- Keeps fingers and loose leads out of a bevel gear mesh at the hip of a worn machine, also while the outer cover is off.
- Datum: the hip axis for distances down the thigh; the mounting plate's face for heights.
- Pinion: axis at height 18, from 26 to 45 mm below the hip axis. It is 20 mm across at its widest, 36 mm below the hip axis, and its teeth narrow from there to 14.7 mm across at the hip end.
- Wheel: turns on the hip axis, 36.3 mm radius. Its teeth come down to height 24 at 26 mm radius and 26 at the rim; its back is at height 33.
- Motor mount: 34 mm wide. Its upright face starts 46 mm below the hip axis, and its foot, 5 mm high, runs on under the pinion to a post 12 mm wide, 19.5 to 25.5 mm below the hip axis, in which the motor's shaft ends. The screw heads on the foot reach height 9.
- The plate has two M3 threads, 24 mm either side of the pinion's axis and 41 mm below the hip's.
- Load: a finger's push. Indoors, some grease.
- Needed: four a year.

The wheel already covers the pinion's teeth from above, so the guard has to close what is left: both sides, the gap between the wheel's rim and the motor mount, and the hip end on either side of the mount's post.

Plain side walls would leave that hip end open: between each wall and the post would be a gap 11.5 mm wide and 15 mm high, through which a fingertip reaches the pinion and the mesh from under the wheel. So each wall ends in a lip 2.5 mm thick, 27 to 29.5 mm below the hip axis and from height 9.5 to 22, that runs inward to 9.5 mm from the pinion's axis. It clears the pinion, which is no more than 16.4 mm across there, by 1.3 mm, the wheel's teeth by over 2 mm and the screw heads by 0.5 mm, and leaves no more than 4.5 mm open above the foot.

The guard is a bridge with 2.5 mm walls, 35 mm wide inside, which clears the mount by 0.5 mm a side. Its roof lies between heights 31.5 and 34 and ends 0.5 mm short of the mount's face. Toward the hip the roof stops 38 mm below the axis, 1.7 mm outside the wheel's rim. There the side walls step down to height 22 and run on under the wheel to 27 mm below the axis, about 3 mm clear of the teeth. Full-height walls would foul the wheel.

Two ears with 3.4 mm holes take screws into the plate. The part carries only a finger's push, so it is printed in PA12, stepped walls, lips and ears together.

The part in FreeCAD (millimetres):

```python
"""Pinion guard. A bridge over the hip's pinion, to keep fingers and leads out of the mesh. Its walls step down under the bevel wheel, and each ends in a lip that closes the hip end beside the mount's post."""

import FreeCAD as App
import Part
from FreeCAD import Vector

MOTOR_FACE = 54
MOUNT_T = 8
MOUNT_HALF = 17
PINION_GUARD_SCREWS = ((-24, -41), (24, -41))
BOX_WALL = 2.5


def slot(a, b, r):
    """The face of a slot along x, with its round ends centred on a and b."""
    (x0, y), (x1, _) = a, b
    return Part.Face(Part.Wire([
        Part.LineSegment(Vector(x0, y - r, 0), Vector(x1, y - r, 0)).toShape(),
        Part.Arc(Vector(x1, y - r, 0), Vector(x1 + r, y, 0), Vector(x1, y + r, 0)).toShape(),
        Part.LineSegment(Vector(x1, y + r, 0), Vector(x0, y + r, 0)).toShape(),
        Part.Arc(Vector(x0, y + r, 0), Vector(x0 - r, y, 0), Vector(x0, y - r, 0)).toShape(),
    ]))


low, w, half = MOUNT_T - MOTOR_FACE + 0.5, BOX_WALL, MOUNT_HALF + 0.5

points = [(low, 0), (-27, 0), (-27, 22), (-38, 22), (-38, 34), (low, 34), (low, 0)]
wall = Part.Face(Part.makePolygon([Vector(-half - w, y, z) for y, z in points]))
guard = wall.extrude(Vector(2 * (half + w), 0, 0))
guard = guard.fuse(slot(*PINION_GUARD_SCREWS, 4.5).extrude(Vector(0, 0, w)))
guard = guard.cut(Part.makeBox(2 * half, 2 * MOTOR_FACE, 2 * (34 - w), Vector(-half, -MOTOR_FACE, w - 34)))

inner, under = 9.5, 9.5  # a lip's inner edge from the pinion's axis, and its lower edge above the plate, over the mount's screw heads
lips = [Part.makeBox(half - inner, w, 22 - under, Vector(x, -27 - w, under)) for x in (-half, inner)]
guard = guard.multiFuse(lips).removeSplitter()

for x, y in PINION_GUARD_SCREWS:
    guard = guard.cut(Part.makeCylinder(3.4 / 2, w, Vector(x, y, 0)))

result = guard
Part.show(result)
```
